- Backbone of a wheel carrier: ties two wheel blocks, behind it, to a drive input and end fittings.
- Datum: centre line, x to the right as seen from the front; z = 0 at the foot of the wheel flanges, 75 under the axles. Room: x ±420, z 34 to 148.
- Blocks: M8 at (±272, 62), (±272, 122), (±394, 72), (±394, 122).
- Wheel bearing housings: 54 mm spigots at (±333, 75), located by the blocks; four M6 each at ±37.2, ±21.5.
- Input cartridge: 63 mm at (0, 93); four M6 on a 78 circle, at 45°.
- Chain tensioners: M8 at (±92, 114) and (±92, 102).
- M5: (120, 98), (120, 114), (183, 58), (213, 58).
- M4: (±166, 131), (±166, 50), (±238, 50), (±127, 129), (±199.4, 58), (±109.6, 62.8), (−224 and −176, 65 and 117), (−129 and −111, 78).
- Switch bodies, 30 × 38, pass at (−224, 91) and (−176, 91); leads at (±146, 124). Towing thread M6 at (−82, 54).
- Chain pull: 7.5 kN. 400 a year.

Dozens of fittings meet on one flat face, so this is a single laser-cut plate, 824 mm long, with the threads drilled and tapped in a jig. S235 at 7.94 mm gives about a diameter of thread for M8, and all threads go right through.

The blocks locate the wheel bearings. The plate's holes for the spigots are therefore 54.3 mm, so that plate and block never fight over the position. Countersunk screws hold the blocks from the front and the housings from behind, and leave both faces flat.

The lower edge is at z = 42, stepping up to 56 near the ends, and the top is at 140, all inside the room. The input cartridge gets a 63.3 mm hole. The switch bodies get windows of 34 × 42 mm, and the leads 20 mm holes for grommets.

One plate serves both ends; unused openings stay empty. Edges are brushed before powder coating.

The model, in FreeCAD:

```python
"""Carrier plate, drawn flat as seen from the front: y is the brief's z, and the back face, on the wheel blocks, is z = 0."""

import math

import FreeCAD as App
import Part
from FreeCAD import Vector

PLATE = 7.94
CARRIER_HOLE = 20
CHAIN_PITCH, CHAIN_HIGH = 12.7, 11.8  # ISO 606 08B-1
AISLE_TEETH = 13
PUCK_THROW = 6
PUCK_STEP = 2 * PUCK_THROW  # when its throw is used up, the eccentric moves on to a spare thread
CARTRIDGE_D = 63  # larger than a sprocket, so that cartridge and axle draw out together
CARTRIDGE_PCD = 78
CARTRIDGE_HOLE = CARTRIDGE_D + 0.3
AISLE_X = 333
AISLE_FLANGE_D = 150
AISLE_Z = AISLE_FLANGE_D / 2
BELL_PILOT = 54
BELL_PCD = 86
CARRIER_X = 412
CARRIER_Z0 = 42
CARRIER_Z1 = 140
CARRIER_AXLE_HOLE = BELL_PILOT + 0.3
BLOCK_STEP_X = 372
SLEEVE_Z0 = 56
BLOCK_SCREWS = [(272, 62), (272, 122), (394, 72), (394, 122)]
CARRIER_PUCKS = [(side * 92, 114) for side in (-1, 1)]
PAN_X = 154
PAN_GAP = 0.8
PAN_SCREWS = 90
PAN_SCREW_Z = 9
CARRIER_CABLE_X, CARRIER_CABLE_Z = 146, 124  # the leads pass over the chain, tied to a post
TIE_POST = (127, 129)
DRIVE_Z = 93
END_PLATE_SCREWS = [(s * x, z) for s in (-1, 1) for x, z in ((166, 131), (166, 50), (238, 50))]
SMALL_HOLE = (-82, 54)  # M6 thread that takes a towing rod
SENSOR_W = 60
SENSOR_EAR = 24
END_SENSOR = (78, 106)
DOWN_SENSOR = (198, 58)
SWITCH_PLATE_AT = (-200, 91)  # middle of the two switches, which only the rear carrier has
SWITCH_PLATE_SCREWS = 52
OPERATORS_APART, CONTACT_WINDOW = 48, (34, 42)
RESCUE_AT = (-120, 58)  # a socket looks down behind each end plate; 24 V on either opens a dead cart's travel brake
RESCUE_LEG = 28
RESCUE_SCREWS = 18
CLEARANCE = {6: 6.6, 8: 9}
SUNK_HEAD = 2.24  # ISO 10642 head, in thread diameters
UP = Vector(0, 0, 1)
DOWN = Vector(0, 0, -1)


def through_holes(d, spots):
    return [Part.makeCylinder(d / 2, PLATE + 2, Vector(x, y, -1)) for x, y in spots]


def sunk_heads(screw, spots, z, way):
    """90 degree countersinks, each drawn to its point."""
    r = SUNK_HEAD * screw / 2
    return [Part.makeCone(r, 0, r, Vector(x, y, z), way) for x, y in spots]


def circle_of(count, diameter, start=0):
    return [(diameter / 2 * math.cos(a), diameter / 2 * math.sin(a))
            for a in (math.radians(start + k * 360 / count) for k in range(count))]


def pair(apart):
    return [(-apart / 2, 0), (apart / 2, 0)]


def mirrored(points):
    """A closed outline from its right half."""
    return [*points, *((-x, y) for x, y in reversed(points)), points[0]]


def with_spares(pucks, places=2, way=-1):
    """The threads of each tensioner: the one in use, and those that a worn chain needs."""
    return [(x, z + way * k * PUCK_STEP) for x, z in pucks for k in range(places)]


SENSOR_EAR_SCREWS = [(SENSOR_W / 2 + SENSOR_EAR / 2, z) for z in (-8, 8)]


def about(centre, spots):
    return [(centre[0] + x, centre[1] + y) for x, y in spots]


SWITCH_PLATE_SPOTS = [(x, z) for x, _ in pair(OPERATORS_APART) for z, _ in pair(SWITCH_PLATE_SCREWS)]
RESCUE_SPOTS = about((0, RESCUE_LEG - 8), pair(RESCUE_SCREWS))
TILT_SCREWS = 30
CARTRIDGE_SPOTS = circle_of(4, CARTRIDGE_PCD, 45)
BELL_SPOTS = [(x, y) for x, y in circle_of(6, BELL_PCD, 30) if abs(x) > 1]
DOWN_SENSOR_SCREWS = about(DOWN_SENSOR, pair(TILT_SCREWS))
TIE_POSTS = about((0, TIE_POST[1]), pair(2 * TIE_POST[0]))
PAN_SLOPE = math.atan2(DRIVE_Z - AISLE_Z, AISLE_X)
AISLE_PITCH_R = CHAIN_PITCH / 2 / math.sin(math.pi / AISLE_TEETH)
PAN_Z = DRIVE_Z - PAN_X * math.tan(PAN_SLOPE) - (AISLE_PITCH_R + CHAIN_HIGH / 2 + PAN_GAP) / math.cos(PAN_SLOPE)
PANS = [App.Placement(Vector(side * PAN_X, PAN_Z, 0), App.Rotation(UP, -side * math.degrees(PAN_SLOPE)))
        for side in (-1, 1)]  # on the plate, seen from outside
PAN_SPOTS = about((0, PAN_SCREW_Z), pair(PAN_SCREWS))
PAN_THREADS = [(p.x, p.y) for p in (at.multVec(Vector(x, y, 0)) for at in PANS for x, y in PAN_SPOTS)]
CARRIER_THREADS = [*END_PLATE_SCREWS, *TIE_POSTS, *about(SWITCH_PLATE_AT, SWITCH_PLATE_SPOTS),
                   *about(RESCUE_AT, RESCUE_SPOTS), *PAN_THREADS]
BLOCK_SPOTS = [(side * x, z) for side in (-1, 1) for x, z in BLOCK_SCREWS]
AXLES = about((0, AISLE_Z), pair(2 * AISLE_X))
AXLE_SCREWS = [p for axle in AXLES for p in about(axle, BELL_SPOTS)]


def contact_window(x, y):
    wide, high = CONTACT_WINDOW
    window = Part.makeBox(wide, high, PLATE, Vector(x - wide / 2, y - high / 2, 0))
    return window.makeFillet(3, [e for e in window.Edges if e.BoundBox.ZLength > 1])


def carrier_plate_blank():
    points = mirrored([(BLOCK_STEP_X, CARRIER_Z0), (BLOCK_STEP_X + 12, SLEEVE_Z0), (CARRIER_X, SLEEVE_Z0), (CARRIER_X, CARRIER_Z1)])
    blank = Part.Face(Part.makePolygon([Vector(x, y, 0) for x, y in points])).extrude(Vector(0, 0, PLATE))
    return blank.cut([
        *through_holes(CARRIER_AXLE_HOLE, AXLES),
        *through_holes(CARTRIDGE_HOLE, [(0, DRIVE_Z)]),
        *through_holes(CARRIER_HOLE, about((0, CARRIER_CABLE_Z), pair(2 * CARRIER_CABLE_X))),
        *(contact_window(x, y) for x, y in about(SWITCH_PLATE_AT, pair(OPERATORS_APART))),
    ])


plate = carrier_plate_blank()
plate = plate.cut([
    *through_holes(CLEARANCE[8], BLOCK_SPOTS),
    *through_holes(CLEARANCE[6], AXLE_SCREWS),
    *through_holes(6, about((0, DRIVE_Z), CARTRIDGE_SPOTS) + [SMALL_HOLE]),
    *through_holes(8, with_spares(CARRIER_PUCKS)),
    *through_holes(5, about(END_SENSOR, SENSOR_EAR_SCREWS) + DOWN_SENSOR_SCREWS),
    *through_holes(4, CARRIER_THREADS),
])
plate = plate.cut([
    *sunk_heads(8, BLOCK_SPOTS, PLATE, DOWN),
    *sunk_heads(6, AXLE_SCREWS, 0, UP),
])

result = plate
Part.show(result)
```
